On a ball screw's driven end, a lock nut clamps two bearings against a shoulder. This part stands between the bearings and the nut. Distances count from the shoulder.

- Journal: 10 mm diameter. The bearings fill 0 to 16 mm.
- The last bearing's inner ring is 15.1 mm across at its face. Its outer ring begins at 15.2 mm and must not be touched.
- The journal's M10 x 1 thread runs from 20 to 36 mm.
- Nut: 8 mm thick, 17 mm across flats, with an M3 set screw at mid-thickness. The screw is reached through a window in the housing that begins at 20 mm.
- Axial load: 1080 N at peak, while turning at up to 1800 rpm.
- Need: 20 a year.

Without a spacer the nut would sit at 16 to 24 mm, with half of its thickness off the thread and its set screw on the window's edge. A 6 mm length moves it to 22 to 30 mm. The whole nut is then on the thread, and the set screw stands at 26 mm, clear in the window.

The outside is 14 mm, inside the inner ring's 15.1 mm face, so the part cannot rub on the outer ring. The bore is 10.1 mm and slides over the journal. Its smaller, chamfered end has 61 mm² of face, and 1080 N puts 18 MPa on it. The nut's clamping force comes on top: 10 N m on the M10 thread gives about 5000 N, and both together put at most 100 MPa on the face, about half of what 303 bears before it yields.

Stainless 303 bar turns cleanly and needs no coating. The piece is drilled, parted off and faced to length. One outer edge has a 0.3 mm chamfer.

CAD program (CadQuery, mm):

```python
"""Bearing spacer. z = 0 is the nut's end, 22 mm from the shoulder; the chamfered end, at z = 6, meets the bearing."""

import cadquery as cq

SPACER = 6
SPACER_D = 14
SPACER_BORE = 10.1


def make_bearing_spacer():
    return (
        cq.Workplane("XY")
        .circle(SPACER_D / 2)
        .extrude(SPACER)
        .faces(">Z")
        .edges()
        .chamfer(0.3)
        .faces(">Z")
        .workplane()
        .hole(SPACER_BORE)
    )


result = make_bearing_spacer()
```
